Hold a small camera so that it looks straight down on a card. A vertical mounting plate stands beside it, 10 mm thick and free for threads above the card.

Heights count from the card's plane, distances from the plate's face. The lens axis is 26.4 from the plate. The camera's body is 38 square, and its mounting face looks down at height 115. Around the lens it has M3 threads at ±15 along the plate and ±13 away from it. The lens is 26 across and hangs 40 below that face. A ring light on its end is 42 across and fills heights 63 to 75. Camera and light weigh 150 g.

A gantry works on the same frame, so the picture must not shake. 40 a year.

An angle folded from 3 mm 5052 sheet brings the camera out from the plate in one piece; at 40 a year it needs only laser and press brake.

The shelf is 50 wide and ends 50.4 from the plate. It lies under the camera, so the lens hangs through a hole of 27 and four M3 screws come up from below. Under 1.5 N at 26.4, leg and shelf together let the lens sink by less than 0.01 mm, so 3 mm is stiff enough.

The leg points down, 53 high, behind the lens. Two M4 screws hold it at height 74, 30 apart. The ring light is close there: 2.4 to the leg, and 1.7 to the screws' heads. The screws go in before the light does.

The bend's inside radius is 3, so the shelf's flat starts 6 from the plate, 1.4 before the camera's body. Black anodising keeps reflections out of the picture.

The part in OpenSCAD (millimetres):

```openscad
// Camera bracket. z counts from the card's plane; the plate's face lies at y = -34, and the lens axis at x = 0, y = -7.6.

$fn = 96;
eps = 0.01;

BOTH = [-1, 1];

CLEARANCE = [[2.5, 2.9], [3, 3.4], [4, 4.5], [5, 5.5], [6, 6.6], [8, 9], [10, 10.5]];
CARD_H = 53.2;
SPOT_UP = 19;
WALL_T = 2;
UPPER_WALL_Y = 654;
PLATE_T = 10;
PLATE_FRONT = UPPER_WALL_Y + WALL_T;
PLATE_BACK = PLATE_FRONT + PLATE_T;
STATION_Y = 700;
BACK = PLATE_BACK - STATION_Y;  // the plate's face, which the leg is screwed to
ANGLE_T = 3;
LENS = [0, SPOT_UP - CARD_H / 2, 115];
LENS_D = 26;
WIDTH = 50;
FOOT_Z = 62;
SHELF_END = LENS.y + 24;

function arc(centre, r, from, to, steps = $fn / 4) =
    [for (i = [0 : steps])
        let (a = from + (to - from) * i / steps)
        centre + r * [cos(a), sin(a)]];

// A passage for a screw whose head bears on z = 0 and which points down.
module clear_hole(d, length) {
    translate([0, 0, -length])
        cylinder(d = lookup(d, CLEARANCE), h = length + eps);
}

// A sheet that is bent at an inside radius of one thickness, drawn in y and z.
module bent(t) {
    centre = [BACK + 2 * t, LENS.z - 2 * t];
    polygon(concat(
        [[BACK, FOOT_Z]],
        arc(centre, 2 * t, 180, 90),
        [[SHELF_END, LENS.z], [SHELF_END, LENS.z - t]],
        arc(centre, t, 90, 180),
        [[BACK + t, FOOT_Z]]
    ));
}

module camera_bracket() {
    t = ANGLE_T;
    difference() {
        rotate([90, 0, 90])
            linear_extrude(WIDTH, center = true)
                bent(t);

        translate(LENS - [0, 0, t + eps])
            cylinder(d = LENS_D + 1, h = t + 2 * eps);

        // camera screws
        for (x = 15 * BOTH, y = 13 * BOTH)
            translate(LENS + [x, y, -t])
                rotate([180, 0, 0])
                    clear_hole(3, 8);

        // camera bracket screws
        for (s = BOTH)
            translate([s * 15, BACK + t, 74])
                rotate([-90, 0, 0])
                    clear_hole(4, 10);
    }
}

camera_bracket();
```
